- Purpose: hide and protect the backs of four push buttons under a machine deck's front overhang.
- Datum: deck underside, at mid-width, on the posts' front faces.
- The deck reaches 90 forward and closes the top.
- Button bodies at x ±257 and ±327, 53 forward, hang 38 below the deck. Their nuts measure 31 over the corners.
- Button leads come through the rail behind, 20 below the deck at x ±290.
- Posts cover x 420 to 500 on each side, with vertical 8 mm slots at x 440 and 480.
- Knee room: nothing lower than 80 below the deck.
- It must come off from the front without touching the deck or buttons.
- Number needed: 60 a year.

The deck already forms the lid and the frame the back, so the part is a tray with a front, a floor and two ends. One blank of 1.5 mm DC01 is laser-cut, bent and powder coated.

The front stands 85 mm out, 5 mm inside the deck's edge. The height of 70 mm leaves about 30 mm under the button bodies for their leads. The floor stops 1 mm short of the frame, so only the fixing tabs bear on the posts.

At 860 mm wide, the ends overlap the posts. From each end a tab turns outward on the post's face, with a 5.5 mm hole at x 440 over the inner slot. The M5 screws sit outside the tray, where a key reaches them from the front. The vertical slots let the tray be pushed up to the deck before they are tightened.

The part in build123d (millimetres):

```python
"""Apron. z = 0 lies on the posts, y = 0 is the lower edge."""

from build123d import *

CLEARANCE = {3: 3.4, 4: 4.5, 5: 5.5, 6: 6.6, 8: 9}
SHEET = 1.5
DOWN = (Align.CENTER, Align.CENTER, Align.MAX)
NY = (0, -1, 0)
NZ = (0, 0, -1)


def drill(diameter, depth):
    Cylinder(diameter / 2, depth, align=DOWN, mode=Mode.SUBTRACT)


def block(x0, x1, y0, y1, z0, z1, mode=Mode.ADD):
    with Locations((x0, y0, z0)):
        Box(x1 - x0, y1 - y0, z1 - z0, align=Align.MIN, mode=mode)


def flange(corner, outward, rising, width, height, thickness=SHEET, ears=0.0):
    """A leg bent square at a radius of one thickness. corner: the middle of the sharp outside edge; ears widen the leg beyond its bend."""
    plane = Plane(corner, outward, Vector(outward).cross(Vector(rising)))
    reach = 2 * thickness
    with BuildSketch(plane) as bend:
        with Locations((-reach, reach)):
            Circle(reach)
            Circle(thickness, mode=Mode.SUBTRACT)
        Rectangle(reach, reach, align=(Align.MAX, Align.MIN), mode=Mode.INTERSECT)
    extrude(bend.sketch, width / 2, both=True)
    with BuildSketch(plane) as leg:
        with Locations((0, reach)):
            Rectangle(thickness, height - reach, align=(Align.MAX, Align.MIN))
    extrude(leg.sketch, width / 2 + ears, both=True)


WIDTH = 1000
CELL = 40  # stock 40 x 80 profile with 8 mm slots
POST_X = WIDTH / 2 - CELL
APRON_HALF, APRON_OUT, APRON_H, APRON_TAB = 430, 85, 70, (34, 36)
APRON_SCREW = (POST_X - CELL / 2, 18)

reach = 2 * SHEET
tab_w, tab_h = APRON_TAB
with BuildPart() as apron:
    block(reach - APRON_HALF, APRON_HALF - reach, reach, APRON_H, APRON_OUT - SHEET, APRON_OUT)
    flange((0, 0, APRON_OUT), NY, NZ, 2 * (APRON_HALF - reach), APRON_OUT - 1)
    for side in (1, -1):
        flange((side * APRON_HALF, (APRON_H + reach) / 2, APRON_OUT), (side, 0, 0), NZ, APRON_H - reach, APRON_OUT - reach)
        flange((side * (APRON_HALF - SHEET), reach + tab_h / 2, 0), NZ, (side, 0, 0), tab_h, tab_w)
        with Locations((side * APRON_SCREW[0], APRON_SCREW[1], SHEET)):
            drill(CLEARANCE[5], SHEET)

result = apron.part
```
